Second leg of a wheel fork, on the brake side. Heights are above the axle; depths run outward from the tyre's middle.

- Main plate: underside at 173, 12 thick. M8 taps at depth 83, 66 to each side; slots for 8 mm dowels at 46 to each side, which let the leg shift sideways.
- Brake plate: bears on the leg's outer face at depth 93, above height 49. It has countersunk holes for M10 at 96 and M8 at 63, both 30 to each side, and takes 8 mm dowels at height 100, 46 to each side.
- Turning disc, 150 across, back face at depth 83.
- A lead clamp 66 wide hangs 21 below the main plate at depth 83, and its leads pass straight out.

The brake plate's bearing, at depth 90, passes up to 10 kN up or down. Indoors. 400 a year.

The leg is flat apart from one step, so I laser cut it from 20 mm S235 and machine only the step, the feet and the holes.

Below height 80 the inner side is cut back to 8 mm thickness. That leaves 2 mm to the turning disc. Above it the full 20 mm carries the load.

A window 70 mm wide, open at the top, lets the clamp and leads through. It leaves two legs of 22 × 20 mm. At 10 kN they see 11 MPa directly, plus about 24 MPa because the bearing sits 7 mm outside their middle.

Feet 14 mm thick reach out to 75 mm, so the M8 screws go in from below. Each foot overhangs its leg by 9 mm to the screw: 5,000 × 9 / 653 = 69 MPa.

Dowels are pressed into the tops of the legs and the outer face. M10 threads use the full thickness, and the M8 pair the thin part.

The part in build123d (millimetres):

```python
"""Side plate. The origin is on the axle at the tyre's middle; y is up and z runs inward, so depths are negative z."""

from collections import namedtuple
from build123d import *

Holes = namedtuple("Holes", "kind d depth at way through head pitch", defaults=("+Z", False, None, None))
Slots = namedtuple("Slots", "d depth at angle")
WAYS = {"+X": (1, 0, 0), "-X": (-1, 0, 0), "+Y": (0, 1, 0), "-Y": (0, -1, 0), "+Z": (0, 0, 1), "-Z": (0, 0, -1)}
PITCH = {3: 0.5, 4: 0.7, 5: 0.8, 6: 1, 8: 1.25, 10: 1.5}
CLEAR = {3: 3.4, 4: 4.5, 5: 5.5, 6: 6.6, 8: 9, 10: 11}
DOWEL_GRIP = 0.02  # a dowel is pressed into a hole from an undersize reamer, and slides in its H7 mate


def moved_to(points, z):
    return [(x, y, z) for x, y, _ in points]


WHEEL_D = 270
AXLE_Z = WHEEL_D / 2
PLATE_Z, PLATE_T = 308, 12
BEAM_Y, SIDE_X, SIDE_SCREW_Y, SIDE_DOWEL_Y = 83, -83, 66, 46
CARRIER_DOWEL = (8, 20)
CARRIER_DOWELS_AT = [(21, -BEAM_Y, PLATE_T), (-21, BEAM_Y, PLATE_T)]
SIDE_PLATE_TAPS = Holes("tap", 8, PLATE_T, [(SIDE_X, y, PLATE_T) for y in (-SIDE_SCREW_Y, SIDE_SCREW_Y)], "+Z", True)
PLATE_SIDE_SLOTS = Slots(CARRIER_DOWEL[0], PLATE_T, [(SIDE_X, y, PLATE_T) for y in (-SIDE_DOWEL_Y, SIDE_DOWEL_Y)], 90)
CARRIER_TOP = PLATE_Z - AXLE_Z
BRIDGE_DOWEL_HOLES = Holes("ream", CARRIER_DOWEL[0] - DOWEL_GRIP, 10, [(y, CARRIER_TOP, x) for x, y, _ in CARRIER_DOWELS_AT], "+Y")
NOSE_DOWEL = (8, 16)
GEAR_END = -79.5
DISC_FLANGE_T = 3.5
DISC_BACK = GEAR_END - DISC_FLANGE_T
BRAKE_FACE = -103
SIDE_HALF, SIDE_OUT, SIDE_SKIRT, SIDE_IN, SIDE_LOW, SIDE_STEP = 57, SIDE_X - 10, DISC_BACK - 2, SIDE_X + 10, 50, 80
WINDOW_HALF, WINDOW_LOW, WINDOW_R = 35, 120, 8  # cable window
MOUNT_FACE_Z = BRAKE_FACE - 2  # the brake plate's outer face
UPPER_SCREWS, LOWER_SCREWS = [(x, 96, MOUNT_FACE_Z) for x in (-30, 30)], [(x, 63, MOUNT_FACE_Z) for x in (-30, 30)]
FOOT_HALF, FOOT_T = 75, 14
FOOT_HOLES = Holes("drill", CLEAR[8], FOOT_T, [(y, CARRIER_TOP - FOOT_T, x) for x, y, _ in SIDE_PLATE_TAPS.at], "-Y", True)
FOOT_DOWEL_HOLES = BRIDGE_DOWEL_HOLES._replace(at=[(y, CARRIER_TOP, x) for x, y, _ in PLATE_SIDE_SLOTS.at])
SIDE_DOWEL_HOLES = Holes("ream", NOSE_DOWEL[0] - DOWEL_GRIP, 10, [(x, 100, SIDE_OUT) for x in (-SIDE_DOWEL_Y, SIDE_DOWEL_Y)], "-Z")
SIDE_UPPER_TAPS = Holes("tap", 10, SIDE_IN - SIDE_OUT, moved_to(UPPER_SCREWS, SIDE_OUT), "-Z", True)
SIDE_LOWER_TAPS = Holes("tap", 8, SIDE_SKIRT - SIDE_OUT, moved_to(LOWER_SCREWS, SIDE_OUT), "-Z", True)
MOUNT_CORNER = 8
HIGH = (Align.CENTER, Align.CENTER, Align.MAX)


def mouth(point, way):
    return Location(Plane(point, z_dir=WAYS[way]))


def tap_drill(d, pitch=None):
    return round(d - (pitch or PITCH[d]) + 0.01, 1)


def ream_drill(d):
    return round(d - 0.2, 1)


def drilled_depth(holes):
    """How deep the drill's full diameter goes before the tap or the reamer."""
    if holes.through or holes.kind == "drill":
        return holes.depth
    return holes.depth + (2.5 * PITCH[holes.d] if holes.kind == "tap" else 1)


def drill(*rows):
    for holes in rows:
        with Locations(*(mouth(point, holes.way) for point in holes.at)):
            Cylinder(holes.d / 2, holes.depth, align=HIGH, mode=Mode.SUBTRACT)
            if drilled_depth(holes) > holes.depth:
                Cylinder((tap_drill(holes.d) if holes.kind == "tap" else ream_drill(holes.d)) / 2, drilled_depth(holes), align=HIGH, mode=Mode.SUBTRACT)
            if isinstance(holes.head, tuple):
                Cylinder(holes.head[0] / 2, holes.head[1], align=HIGH, mode=Mode.SUBTRACT)
            elif holes.head:
                Cone(holes.d / 2, holes.head / 2, (holes.head - holes.d) / 2, align=HIGH, mode=Mode.SUBTRACT)


def near(shapes, *points):
    return [shapes.sort_by_distance(point)[0] for point in points]


def side_plate_sketch():
    with BuildSketch(Plane.XY.offset(SIDE_OUT)) as outline:
        with Locations((0, SIDE_LOW)):
            Rectangle(2 * SIDE_HALF, CARRIER_TOP - SIDE_LOW, align=(Align.CENTER, Align.MIN))
        fillet(outline.vertices().group_by(Axis.Y)[0], MOUNT_CORNER)
        with Locations((0, CARRIER_TOP)):
            Rectangle(2 * FOOT_HALF, FOOT_T, align=(Align.CENTER, Align.MAX))
        fillet(near(outline.vertices(), *((side * SIDE_HALF, CARRIER_TOP - FOOT_T) for side in (1, -1))), 2)
        with Locations((0, WINDOW_LOW)):
            RectangleRounded(2 * WINDOW_HALF, CARRIER_TOP, WINDOW_R, align=(Align.CENTER, Align.MIN), mode=Mode.SUBTRACT)
    return outline.sketch


with BuildPart() as plate:
    extrude(side_plate_sketch(), SIDE_IN - SIDE_OUT)
    with Locations((0, SIDE_STEP, SIDE_SKIRT)):
        Box(2 * SIDE_HALF, SIDE_STEP, SIDE_IN - SIDE_SKIRT, align=(Align.CENTER, Align.MAX, Align.MIN), mode=Mode.SUBTRACT)
    drill(FOOT_HOLES, FOOT_DOWEL_HOLES, SIDE_DOWEL_HOLES, SIDE_UPPER_TAPS, SIDE_LOWER_TAPS)

result = plate.part
```
